To keep vapour from condensing, a vacuum pump lets in a little air through a valve set by hand. Design its spindle. Depths run from the housing's top face, down one axis: a 20 mm bore to 12 mm, an M18 x 1 thread to 26.5 mm, a 17 mm bore to a flat seat at 44 mm, and a 10 mm air passage below. Air enters from the side at 38 mm. A stop screw reaches to 6 mm from the axis, with its underside at 33 mm. A plastic knob with a 9.9 mm bore is pressed on above, its bore ending 23.5 mm over the face. The spindle must shut airtight, meter finely over six turns, hold its setting under vibration, and resist damp air. The yearly need is 3,000.

Everything lies on one axis, so the spindle is turned from bar, in 303 stainless for the damp air.

At the bottom an O-ring of 3 mm cord sits on an 8 mm neck under a 16 mm collar. Shut, the collar stands 2.4 mm off the seat and squeezes the ring by a fifth. The 19.9 mm land then bottoms in its bore, so the user cannot crush the ring.

Below the ring a needle tapers from 9.8 to 9.3 mm. In the 10 mm passage the free area grows from about 3 to 9 mm² over six turns, which gives the fine setting. The collar then meets the stop screw; the 10 mm stem above it clears the screw's tip by 1 mm. A second O-ring, in a 16.9 mm groove in the land, keeps air out, and its friction holds the setting. The 10 mm head is knurled for the knob.

The part in CadQuery (millimetres):

```python
"""Ballast spindle."""

import cadquery as cq

PLASTIC = 2.5
KNOB_H = 24
KNOB_LIFT = 2
KNURL_D = 10
LAND_D, LAND_DEPTH, LAND_TOP, SPINDLE_M, SPINDLE_THREAD, BALLAST_SEAT = 20, 12, 6, 18, (-15, -24), 44
SPINDLE_GROOVE, SPINDLE_STEM, SEAT_RING, NEEDLE = (16.9, -10, -7), 10, (8, 3), (9.3, 9.8, 7)  # the tapered needle meters the air
COLLAR_D, COLLAR_FACE, COLLAR_TOP = 16, 0.8 * SEAT_RING[1] - BALLAST_SEAT, 5 - BALLAST_SEAT


def turned(*profile):
    """A profile of (radius, z), turned about z."""
    return cq.Workplane("XZ").polyline(profile).close().revolve(360, (0, 0, 0), (0, 1, 0))


def tube(outer, inner, length):
    return cq.Workplane("XY").circle(outer / 2).circle(inner / 2).extrude(length)


def spindle_profile():
    """(radius, z) from the nose to the land's top, before the grooves."""
    (tip, root, length), land = NEEDLE, LAND_D / 2 - 0.05
    return [(tip / 2, -BALLAST_SEAT - length), (root / 2, -BALLAST_SEAT - 1), (root / 2, COLLAR_FACE), (COLLAR_D / 2, COLLAR_FACE),
            (COLLAR_D / 2, SPINDLE_THREAD[1]), (SPINDLE_M / 2, SPINDLE_THREAD[1] + 1), (SPINDLE_M / 2, -LAND_DEPTH), (land, -LAND_DEPTH), (land, LAND_TOP)]


SPINDLE_TOP = KNOB_LIFT + KNOB_H - PLASTIC
SPINDLE_HEAD = [(KNURL_D / 2, LAND_TOP), (KNURL_D / 2, SPINDLE_TOP - 1.5), (KNURL_D / 2 - 0.5, SPINDLE_TOP)]
SPINDLE_GROOVES = [(SEAT_RING[0], COLLAR_FACE - SEAT_RING[1], COLLAR_FACE), (SPINDLE_STEM, COLLAR_TOP, SPINDLE_THREAD[1]),
                   (16.4, SPINDLE_THREAD[0], -LAND_DEPTH), SPINDLE_GROOVE]

profile = spindle_profile()
spindle = turned((0, profile[0][1]), *profile, *SPINDLE_HEAD, (0, SPINDLE_TOP))
for d, low, high in SPINDLE_GROOVES:
    spindle = spindle.cut(tube(LAND_D + 2, d, high - low).translate((0, 0, low)))

result = spindle
```
